The back of a 48.5 kg combat robot needs an armour plate that can be replaced after a fight. One a year.

Positions are from the middle of the plate's lower edge:
- The steel frame behind it is 466 mm wide and reaches from 4 to 189 mm up. The side walls' inner faces are also 466 mm apart. The deck and two edgings welded to the frame lie over the plate's upper edge, with their undersides 189 mm up.
- M6 threads in the frame: at 0, ±100 and ±200 mm, at heights of 14 and 179 mm; at ±223 mm, at 49 and 139 mm, shared with outer corner angles.
- A stiffener on the centreline takes M6 screws at 35, 96.5 and 158 mm.
- Floor panels up to 2 mm thick lie under the frame, and their edges must be shielded.
- Reversing into the arena wall at 1.7 m/s brings about 70 J. Opponents cut and hammer.
- Mass: 0.9 kg at most.

Mass decides the material. A plate 464 × 188 mm in 2 mm steel weighs 1.37 kg; in titanium it weighs 0.79 kg. Aluminium of the same weight would be thicker, but it tears after less stretch, and armour should dent before it tears. Grade 2 is a soft, ductile titanium.

The plate is flat, so laser cutting gives outline and holes in one step, and a spare can be cut from the same file. All 17 holes are 6.6 mm, which gives the M6 screws some play against a welded frame. The lower edge hangs 4 mm below the frame, so it covers the 2 mm floor edge with 2 mm to spare. A plate of 466 × 189 mm would fill the width between the side walls and touch the deck and the edgings. That would leave no play, and a spare might not go into a welded frame. So the plate stops 1 mm short at each side and at the upper edge, which makes it 464 × 188 mm. The corner angles cover the joints at the sides, and the steel frame lies behind the one at the top. Titanium doesn't rust, so it stays bare.

The model, in FreeCAD:

```python
"""Rear wall, drawn flat. y is the height above the ground, so the plate's lower edge is at y = 15."""

import FreeCAD as App
import Part
from FreeCAD import Vector

BODY_W = 470
DECK_TOP = 207
CLEARANCE, SKIRT = 15, 4  # under the walls, which reach below the frame to shield the edges of the floor
WALL_T = 2
WALL_PLAY = 1  # at each side wall, and under the deck and the edgings, so that a spare goes into a welded frame
DECK_T = 3
FRAME_Y = BODY_W / 2 - WALL_T
FRAME_LOW, FRAME_TOP = CLEARANCE + SKIRT, DECK_TOP - DECK_T
GAUGE = 10
ROW_LOW, ROW_TOP = FRAME_LOW + GAUGE, FRAME_TOP - GAUGE
EDGE_Y = FRAME_Y - GAUGE
POST_Z = (FRAME_LOW + FRAME_TOP) / 2
CLEAR = {3: 3.4, 4: 4.5, 5: 5.5, 6: 6.6, 8: 9, 10: 10.5, 12: 13, 16: 17}  # clearance holes
SIDE_COLUMN = (50, 108, 166)
END_ROW, END_COLUMN = (-200, -100, 0, 100, 200), (64, 154)
REAR_COLUMN = SIDE_COLUMN[0], POST_Z, 2 * POST_Z - SIDE_COLUMN[0]
SIDES = (1, -1)  # left, right


def holes(d, places):
    return [Part.makeCylinder(d / 2, WALL_T + 2, Vector(x, y, -1)) for x, y in places]


END_WALL_SCREWS = [(y, z) for y in END_ROW for z in (ROW_LOW, ROW_TOP)]
column = REAR_COLUMN

wall = Part.makeBox(
    2 * (FRAME_Y - WALL_PLAY),
    FRAME_TOP - WALL_PLAY - CLEARANCE,
    WALL_T,
    Vector(WALL_PLAY - FRAME_Y, CLEARANCE, 0),
)
wall = wall.cut(
    holes(CLEAR[6], END_WALL_SCREWS + [(s * EDGE_Y, z) for s in SIDES for z in END_COLUMN] + [(0, z) for z in column])
)

result = wall
Part.show(result)
```
